- Holds the lower end of a toothed drive belt on an X-ray stand, and is drawn along to tension it. Two belts per stand, each with its own: 600 a year.
- Belt: T10, 25 mm wide, 4.5 mm thick, teeth 2.5 mm high and facing down.
- z = 0 is a milled flat, 119 mm long, on which the part slides. A fixed roof at z = 8.3 presses on the belt's back.
- Sideways there is 0.3 mm to a wall, and 2 mm to the other belt's part.
- An M5 screw, parallel to the belt at z = 4.5, pulls from the end away from the belt. Adjustment: 16 mm.
- Pull: 0.8 kN at rest, up to 1.9 kN driving.

Belt and holder share 8.3 mm of height, so the holder has to be thin and strong: S355, milled from flat bar. It is as wide as the belt, 25 mm.

Six tooth gaps take the belt at 1.9 / 6 = 0.32 kN a tooth. They are 0.05 mm wider on each flank, so the belt drops in. Their floor lies at z = 4, which puts the belt's back at 8.5, and the roof squeezes it by 0.2 mm. Under a gap, 25 x 4 mm remain: 19 MPa of pull, and about 90 with the bending from the screw's higher line, against 355 at yield.

The head is 8.2 mm high and just clears the roof. Its M5 thread runs through an 8 mm eye. Behind the eye is a 16 mm window, into which the screw's tip moves as the belt tightens. Beside the window two bars of 6.5 x 8.2 mm carry the pull.

The part in FreeCAD (millimetres):

```python
"""Belt rack. Takes the lower end of one belt by its teeth. Its jack screw runs through the eye, and on into the window."""

import math
import FreeCAD as App
import Part
from FreeCAD import Vector

BELT_WIDTH = 25
BELT_T = 4.5
BELT_BACK = 2
BELT_PITCH = 10
BELT_TOOTH = 3.5
BELT_PLAY = 0.05
CLAMP_BASE = 4
RACK_TEETH, RACK_HEAD, RACK_EYE, RACK_T, JACK_Z = 6, 26, 8, 8.2, 4.5  # each lower end lies in a rack that its own screw draws
TAKE_UP = 16
X = Vector(1, 0, 0)


def tan(degrees):
    return math.tan(math.radians(degrees))


def rounded(x0, width, height, radius):
    """A plate of the rack's thickness from x0 on, with rounded upright edges."""
    plate = Part.makeBox(width, height, RACK_T, Vector(x0, -height / 2, 0))
    return plate.makeFillet(radius, [e for e in plate.Edges if e.BoundBox.ZLength > RACK_T / 2])


def across(face, y0, y1):
    """A side outline (x, z) drawn out from y0 to y1."""
    return face.translated(Vector(0, y0, 0)).extrude(Vector(0, y1 - y0, 0))


RACK_LENGTH = RACK_HEAD + RACK_TEETH * BELT_PITCH


def belt_teeth(first, count, play=0.0):
    """Side outlines (x, z) of the teeth of a belt whose end is at first; their tips lie on the base."""
    tip, top = BELT_TOOTH / 2 + play, CLAMP_BASE + BELT_T - BELT_BACK
    root = tip + (top - CLAMP_BASE) * tan(20)
    corners = [(-tip, CLAMP_BASE), (tip, CLAMP_BASE), (root, top), (-root, top), (-tip, CLAMP_BASE)]
    tooth = Part.Face(Part.makePolygon([Vector(x, 0, z) for x, z in corners]))
    return [tooth.translated(Vector(first + (k + 0.5) * BELT_PITCH, 0, 0)) for k in range(count)]


CLAMP_LAND = CLAMP_BASE + BELT_T - BELT_BACK  # the belts' backs lie on it

rack = rounded(0, RACK_LENGTH, BELT_WIDTH, 2)
rack = rack.cut(Part.makeBox(RACK_LENGTH, 2 * BELT_WIDTH, RACK_T, Vector(RACK_HEAD, -BELT_WIDTH, CLAMP_LAND)))
rack = rack.cut([across(gap, -BELT_WIDTH, BELT_WIDTH) for gap in belt_teeth(RACK_HEAD, RACK_TEETH, BELT_PLAY)])
rack = rack.cut(rounded(RACK_EYE, TAKE_UP, 12, 3.2))
rack = rack.cut(Part.makeCylinder(5 / 2, RACK_EYE + 1, Vector(0, 0, JACK_Z), X))

result = rack.removeSplitter()
Part.show(result)
```
